Needed: 200,000 pinions a year for the motors of a toy quadcopter. Distances are measured down the motor's shaft from its end face.

- Motor shaft 1.0 mm across, 3.5 mm long, plain and round.
- Mating gear: 66 teeth, module 0.3, 20° pressure angle, shift −0.3, tip diameter 20.31 mm, 1.5 mm face, 11.55 mm away. Ratio 6:1.
- That gear floats: its teeth lie anywhere between 1.2 and 3.2 mm from the motor's face.
- With the pinion fitted, the motor is lowered through a 5.2 mm hole. A floor lies 4.0 mm from the motor's face.
- Peak torque 1.36 mN·m, up to 40,200 rpm, lightly greased.

Eleven teeth follow from the ratio. With so few, the tooth root is the weak place, so the profile is shifted by +0.3 to thicken it; the mating gear's −0.3 keeps the centre distance.

The tooth load is 1.36/1.65 = 0.82 N. Taken at the tip of a tooth 0.7 mm high and 0.45 mm thick at its root, over the gear's 1.5 mm face, it gives about 11 MPa. Acetal bears that easily, is quiet, and can be moulded to this size.

I make the pinion 3.0 mm long. Set 0.3 mm off the motor's face, it covers the gear's full face at both ends of the float. The tip diameter is 4.1 mm, so it passes the 5.2 mm hole.

The bore is 0.95 mm, a 0.05 mm press on the plain shaft, with 0.86 mm of wall under the teeth to hold it. The bore pin sits in the same mould half as the teeth, which keeps runout low at 40,200 rpm.

CAD program (build123d, mm):

```python
"""Pinion. Heights count toward the motor from the pinion's far end, which lies 3.3 mm from the motor's face; either end may face the motor."""

import math
from build123d import *

PRESS = 0.05
MODULE = 0.3
PINION_TEETH = 11
PRESSURE_ANGLE = 20
PROFILE_SHIFT = 0.3
BACKLASH = 0.06
PINION_ADDENDUM = 1.0
DEDENDUM = 1.35
PINION_L = 3.0
MOTOR_SHAFT_D = 1.0


def tan(degrees):
    return math.tan(math.radians(degrees))


def polar(radius, degrees):
    return radius * math.cos(math.radians(degrees)), radius * math.sin(math.radians(degrees))


def gear_outline(teeth, shift, addendum):
    """Involute spur teeth, the first on +x; each flank is two arcs through five points of the involute."""
    pitch = MODULE * teeth / 2
    base = pitch * math.cos(math.radians(PRESSURE_ANGLE))
    root, tip = pitch + MODULE * (shift - DEDENDUM), pitch + MODULE * (shift + addendum)
    thickness = MODULE * (math.pi / 2 + 2 * shift * tan(PRESSURE_ANGLE)) - BACKLASH / 2

    def involute(radius):
        angle = math.acos(min(base / radius, 1))
        return math.tan(angle) - angle

    def flank(radius, middle, side):
        return polar(radius, middle + side * math.degrees(thickness / (2 * pitch) + involute(pitch) - involute(radius)))

    start, step = max(base, root), 360 / teeth
    radii = [start + (tip - start) * (k / 4) ** 1.5 for k in range(5)]
    with BuildSketch() as outline:
        with BuildLine():
            for k in range(teeth):
                for side in (-1, 1):
                    for arc in (radii[:3], radii[2:]):
                        ThreePointArc(*[flank(r, k * step, side) for r in arc])
                    if root < start:
                        Line(flank(root, k * step, side), flank(start, k * step, side))
                Line(flank(tip, k * step, -1), flank(tip, k * step, 1))
                Line(flank(root, k * step, 1), flank(root, (k + 1) * step, -1))
        make_face()
    return outline.sketch


with BuildPart() as pinion:
    extrude(gear_outline(PINION_TEETH, PROFILE_SHIFT, PINION_ADDENDUM), PINION_L, dir=(0, 0, 1))
    Hole((MOTOR_SHAFT_D - PRESS) / 2)

result = pinion.part
```
